- Job: cover a fibre splice cassette, so that coils and splices stay in when the drawer beneath it moves.
- The cassette's rim is flat, 155 long. It is 92 wide over the middle 96 mm, then narrows at 45° to 82 at both ends. The lid should cover it without overhanging, as fibres pass close by.
- At the centre an M5 stud comes up. A round finger nut, 16 mm across, clamps the lid on it.
- Two open sockets, 4.5 mm across, lie 16 mm each side of the stud. At least 5 mm of their depth is free.
- Fibre parts reach up to the rim, so nothing else may hang below it.
- Removed and refitted by hand, -20 to +60 °C.
- 4,000 a year; a mould is allowed.

A finger nut drags the lid round as it tightens, so the lid needs a key as well as a hole. Two pegs, 4 mm across and 2.5 long, drop into the sockets with 0.25 mm of room all round. They are tubes with 1 mm walls, so no thick spot forms under the plate to sink.

The plate is 1.5 mm ABS and follows the cassette's outline exactly. Its underside is flat apart from the pegs, which keeps it off fibres that reach the rim. A 5.4 mm hole passes the M5 stud.

It is injection-moulded in a straight pull, parted at the top face and gated on the rear edge, where the mark is out of the way. Twelve 2.2 mm holes and two short slots also go through the plate.

CAD program (CadQuery, mm):

```python
"""Cassette lid."""

import cadquery as cq

PEG_D = 4
PEG_X = 16
CASSETTE_L = 155
CASSETTE_W = 92
CASSETTE_END_W = 82
BULGE_L = 96
WALL = 1.5
STUD_HOLE = 5.4
LID_PEG_H = 2.5
SMALL_HOLE, SMALL_HOLE_X = 2.2, (35, 45)  # diameter of the small holes, and x of the eight along the long edges
LID_HOLES, LID_SLOT, LID_SLOT_X = [*[(x, 38) for x in SMALL_HOLE_X], (70, 4.5)], (4, 1.6), 73


def quadrants(x, y):
    return [(i * x, j * y) for i in (-1, 1) for j in (-1, 1)]


def cassette_outline():
    x, y, end = CASSETTE_L / 2, CASSETTE_W / 2, CASSETTE_END_W / 2
    bulge = BULGE_L / 2
    shoulder = bulge + y - end
    half = [(x, -end), (x, end), (shoulder, end), (bulge, y), (-bulge, y), (-shoulder, end)]
    return cq.Workplane("XY").polyline(half + [(-px, -py) for px, py in half]).close()


lid = (
    cassette_outline()
    .pushPoints([(0, 0)])
    .circle(STUD_HOLE / 2)
    .pushPoints([place for hole in LID_HOLES for place in quadrants(*hole)])
    .circle(SMALL_HOLE / 2)
    .pushPoints([(-LID_SLOT_X, 0), (LID_SLOT_X, 0)])
    .slot2D(*LID_SLOT, angle=90)
    .extrude(WALL)
)

pegs = (
    cq.Workplane("XY")
    .pushPoints([(-PEG_X, 0), (PEG_X, 0)])
    .circle(PEG_D / 2)
    .circle(PEG_D / 2 - 1)
    .extrude(-LID_PEG_H)
)

result = lid.union(pegs)
```
